Before its platform goes high, a rail trolley puts out four legs. This arm carries one leg and slides out of the chassis by hand. The yearly need is 240.

Distances are from the trolley's centreline, with the arm out.
- It slides in a square socket, 42 mm clear inside, which ends at 223 mm. An equal arm comes in from the other side, so when this one is pushed in by 125 mm it may not cross the centreline.
- The leg's inner face is at 409.3 mm at the arm's mid-height, and leans inward by 4 degrees toward the top. The leg is a 45 mm square tube, with corners of 8 mm radius.
- A vertical 10 mm locking pin, fixed at 203 mm above the socket, must hold the arm both out and in.
- The foot stands at 470 mm. If the trolley leans on two legs, each carries 4.4 kN.
- Wet floors, and bare hands on the arm.

I size this arm to hold the leg alone. At the socket's mouth the foot's lever is 470 − 223 = 247 mm, which makes 1090 N m. Tube of 40 × 40 × 4 mm in S355 sees about 190 MPa there, just over half of its yield. The section at the locking hole, 20 mm further in, comes out about the same.

The inner end is at 126 mm. That leaves 97 mm in the socket when the arm is out, and puts the end 1 mm short of the centreline when it is in. The outer end is sawn at 4 degrees, so it meets the flat of the leaning leg without a gap. That flat ends 14.5 mm from the leg's middle, where its corners begin. The arm's side walls therefore stand off the leg by up to 2.2 mm at their outer faces, and the weld must fill that.

Two 12 mm holes, 125 mm apart, go through the top wall only. They give the 10 mm pin room to drop in by hand, and the lower wall stays whole. With the arm out the outer hole lies bare at 328 mm, where hands take hold, and a sharp rim could cut them. Both rims therefore have a 0.5 mm chamfer, cut before plating. It leaves 3.5 mm of straight wall for the pin to bear on. The arm is zinc-plated, because paint would scrape off in the socket.

The model, in CadQuery:

```python
"""Stabiliser arm, drawn out: z runs outward from the trolley's centreline, and x points up."""

import math
import cadquery as cq

TUBE_50 = (50, 50, 4, 6)
TUBE_45 = (45, 45, 4, 8)
TUBE_40 = (40, 40, 4, 6)
FRAME_TOP = 584
FOOT_X = 470
LEG_LEAN = 4
SOCKET_Z = FRAME_TOP - TUBE_50[1] / 2
STOW = 125
ARM_FROM = 126
LOCK_X = 203
LOCK_PIN = 10
FOOT_BALL_Z = 13.5


def leg_face_x(z):
    """Where the inner face of a stabiliser leg is at that height."""
    lean = math.radians(LEG_LEAN)
    return FOOT_X - (z - FOOT_BALL_Z) * math.tan(lean) - TUBE_45[0] / 2 / math.cos(lean)


width, height, wall, radius = TUBE_40
end = leg_face_x(SOCKET_Z)
mitre = width / 2 * math.tan(math.radians(LEG_LEAN))

bore = (
    cq.Workplane("XY", origin=(0, 0, ARM_FROM - 10))
    .rect(width - 2 * wall, height - 2 * wall)
    .extrude(end - ARM_FROM + 30)
    .edges("|Z")
    .fillet(radius - wall)
)

arm = (
    cq.Workplane("XZ")
    .polyline([
        (-width / 2, ARM_FROM),
        (width / 2, ARM_FROM),
        (width / 2, end - mitre),
        (-width / 2, end + mitre),
    ])
    .close()
    .extrude(height / 2, both=True)
    .edges("|Z")
    .fillet(radius)
    .cut(bore)
)

locking_holes = (
    cq.Workplane("YZ", origin=(width / 2, 0, 0))
    .pushPoints([(0, LOCK_X), (0, LOCK_X + STOW)])
    .circle((LOCK_PIN + 2) / 2)
    .extrude(-(wall + 1))
)
arm = arm.cut(locking_holes)
arm = arm.faces(">X").edges("%CIRCLE").chamfer(0.5)  # the locking holes' rims on the top face, for bare hands

result = arm
```
